Under each motor of a crop sprayer hangs a box 60 mm wide and 124 mm long that is open below and needs a lid. The lid also carries and cools a potted speed controller of 70 x 38 mm, glued to its inner face with its centre 66 mm from the box's inner end, which gives off about 16 W in hover. The box has M3 threads 20 and 104 mm from that end, 26.7 mm to either side of the middle. Water that gets in must run out, the rotor's wash blows past outside, and 1,800 lids are wanted a year.

Heat decides the shape. Aluminium spreads it from the controller, and fins along the lid can be extruded, so each lid is a 124 mm slice of 6063-T6 profile that only needs drilling.

The plate is 1.6 mm thick. Seven fins, 4 mm high and 1.2 mm thick at 7 mm pitch, raise the outer surface from 7,440 to about 14,400 mm². At 16 W, and with an assumed 50 W/m²K in the rotor's wash, the lid runs 16 / (50 x 0.0144) = 22 K above the air. That is to be tested in flight.

The outer fins end 21.6 mm from the middle, which leaves over 2 mm beside the heads of the M3 screws. Two 3 mm drains sit 8 mm from the ends, each between two fins so that none is cut.

CAD program (FreeCAD, mm):

```python
"""Pod lid."""

import math

import FreeCAD as App
import Part
from FreeCAD import Vector


def corners(x, y, x0=0, y0=0):
    return [(x0 + i * x, y0 + j * y) for i, j in ((1, 1), (-1, 1), (-1, -1), (1, -1))]


M3_CLEAR = 3.4
POD_L = 124
POD_W = 60
POD_BOSS = 6.6
POD_SCREW_Y = (POD_W - POD_BOSS) / 2
LID_T, FIN_H, FIN_T, FIN_PITCH, FINS = 1.6, 4, 1.2, 7, 7
LID_SCREWS = corners(POD_L / 2 - 20, POD_SCREW_Y, POD_L / 2)
DRAIN_D, DRAINS = 3, [(8, FIN_PITCH / 2), (POD_L - 8, -FIN_PITCH / 2)]


def section(points):
    """A polygon in the YZ plane; the third number rounds that corner."""
    pts = [Vector(0, y, z) for y, z, r in points]
    arcs = []
    for i, p in enumerate(pts):
        r = points[i][2]
        u = (pts[i - 1] - p).normalize()
        v = (pts[(i + 1) % len(pts)] - p).normalize()
        half = u.getAngle(v) / 2
        t = r / math.tan(half)
        middle = p + (u + v).normalize() * (r / math.sin(half) - r)
        arcs.append((p + u * t, middle, p + v * t))
    edges = []
    for i, arc in enumerate(arcs):
        edges.append(Part.Arc(*arc).toShape())
        edges.append(Part.LineSegment(arc[2], arcs[(i + 1) % len(arcs)][0]).toShape())
    return Part.Face(Part.Wire(edges))


def lid_section():
    points = [(POD_W / 2, -LID_T, 0.8), (POD_W / 2, 0, 0.4), (-POD_W / 2, 0, 0.4), (-POD_W / 2, -LID_T, 0.8)]
    for y in ((k - (FINS - 1) / 2) * FIN_PITCH for k in range(FINS)):
        points += [(y - FIN_T / 2, -LID_T, 0.5), (y - FIN_T / 2, -LID_T - FIN_H, 0.5), (y + FIN_T / 2, -LID_T - FIN_H, 0.5), (y + FIN_T / 2, -LID_T, 0.5)]
    return section(points)


def hole(x, y, d):
    return Part.makeCylinder(d / 2, LID_T + 2, Vector(x, y, -LID_T - 1))


lid = lid_section().extrude(Vector(POD_L, 0, 0))
holes = [hole(x, y, M3_CLEAR) for x, y in LID_SCREWS]
holes += [hole(x, y, DRAIN_D) for x, y in DRAINS]
lid = lid.cut(holes)

result = lid
Part.show(result)
```
